A benchtop vacuum oven has a thin sheet cabinet round a hot chamber. This part closes the front between them and backs the door fittings.

Positions in mm: x and z from the chamber's axis, y back from the cabinet's front face.

- Fit between side walls at x = ±195.8, floor at z = −212.8 and roof at z = 194.8, behind front lips that end at y = 1.2.
- Clear the chamber, 312 square with 18 mm corner radii, at up to 220 °C.
- Give the gasket's skirt, 330 square outside, a flat seat at y = 1.2.
- Take four M5 hinge bolts through the left wall at y = 16.5, z = ±143.5 and ±176.5. The doors weigh 7.5 kg, centred 200 mm from hinges 320 mm apart.
- Take the latch post's M5 screw through the right wall at y = 22.5, z = 1.5, pulled forward with 40 N.
- Insulation starts at y = 5 inside x = ±189 and below z = 191, and at y = 19 on the floor.
- 400 a year.

The frame has to stay off a hot chamber and hold hinges and latch on a thin wall. It is laser-cut and bent from 1.2 mm 304, with a flange on each edge.

The opening is 324 mm square with 24 mm corners. That leaves 6 mm round the chamber, which widens by only 312 × 17×10⁻⁶ × 200 ≈ 1.1 mm, and still gives the gasket's skirt a 3 mm seat.

The doors pull on each hinge with 7.5 × 9.81 × 200 / 320 ≈ 46 N. The side flanges lie against the cabinet walls, so the bolts clamp two sheets, 2.4 mm together. Their 6.4 mm holes take M5 clinch nuts, as nobody can hold a nut behind the insulation.

The side flanges reach back to 33 mm, which leaves 10.5 mm of sheet behind the latch screw's centre. Those at floor and roof stop at 17 mm, ahead of the floor board. All flanges end 2.9 mm short of the corners, so the bends don't run into each other.

The part in CadQuery (millimetres):

```python
"""Front frame. The origin lies on the bench under the cabinet's front left corner; the chamber's axis is at x = 197, z = 229."""

import cadquery as cq

T = 1.2
BEND = 2 * T
RELIEF = 0.5
CORNER = BEND + RELIEF
CLINCH_M5 = 6.4
WIDTH = 394
HEIGHT = 410
FOOT = 15
TOP = FOOT + HEIGHT
FLOOR = FOOT + T
FRAME_SIDES, FRAME_ENDS, FRAME_PLAY = 33, 17, 6  # the front frame's flanges, and its room round the chamber
CX, CZ = WIDTH / 2, 229
BORE = 300
WALL = 6
WALL_R = 12
HALF = BORE / 2 + WALL
BOLT_OFF = 14.5
BOLT_PITCH = 33
INNER_AXIS = 2
DOOR_BOLT_Y = INNER_AXIS - BOLT_OFF
INNER_HINGES = (CZ - 160, CZ + 160)
LATCH_R = 35
PAST_CENTRE = 1.5
RECEIVER = (DOOR_BOLT_Y + LATCH_R, CZ + PAST_CENTRE)


def pierce(d, x, points):
    return cq.Workplane("YZ", origin=(x, 0, 0)).pushPoints(points).circle(d / 2).extrude(3.5, both=True)


def bolt_heights(hinges):
    return [z + s * BOLT_PITCH / 2 for z in hinges for s in (-1, 1)]


left, right, roof = T, WIDTH - T, TOP - T

sides = (
    cq.Workplane("XY", origin=(0, 0, FLOOR + CORNER))
    .polyline([
        (left, FRAME_SIDES), (left, T), (right, T), (right, FRAME_SIDES),
        (right - T, FRAME_SIDES), (right - T, 2 * T), (left + T, 2 * T), (left + T, FRAME_SIDES),
    ])
    .close()
    .extrude(roof - FLOOR - 2 * CORNER)
    .edges("|Z").edges(">>Y[1]").fillet(T)
    .edges("|Z").edges("<Y").fillet(BEND)
)

ends = (
    cq.Workplane("YZ", origin=(left + CORNER, 0, 0))
    .polyline([
        (FRAME_ENDS, roof), (T, roof), (T, FLOOR), (FRAME_ENDS, FLOOR),
        (FRAME_ENDS, FLOOR + T), (2 * T, FLOOR + T), (2 * T, roof - T), (FRAME_ENDS, roof - T),
    ])
    .close()
    .extrude(right - left - 2 * CORNER)
    .edges("|X").edges(">>Y[1]").fillet(T)
    .edges("|X").edges("<Y").fillet(BEND)
)

opening = (
    cq.Workplane("XY", origin=(CX, T, CZ))
    .box(2 * (HALF + FRAME_PLAY), T, 2 * (HALF + FRAME_PLAY), centered=(True, False, True))
    .edges("|Y").fillet(WALL_R + WALL + FRAME_PLAY)
)

result = (
    sides.union(ends)
    .cut(opening)
    .cut(pierce(CLINCH_M5, left, [(INNER_AXIS + BOLT_OFF, z) for z in bolt_heights(INNER_HINGES)]))
    .cut(pierce(CLINCH_M5, right, [RECEIVER]))
)
```
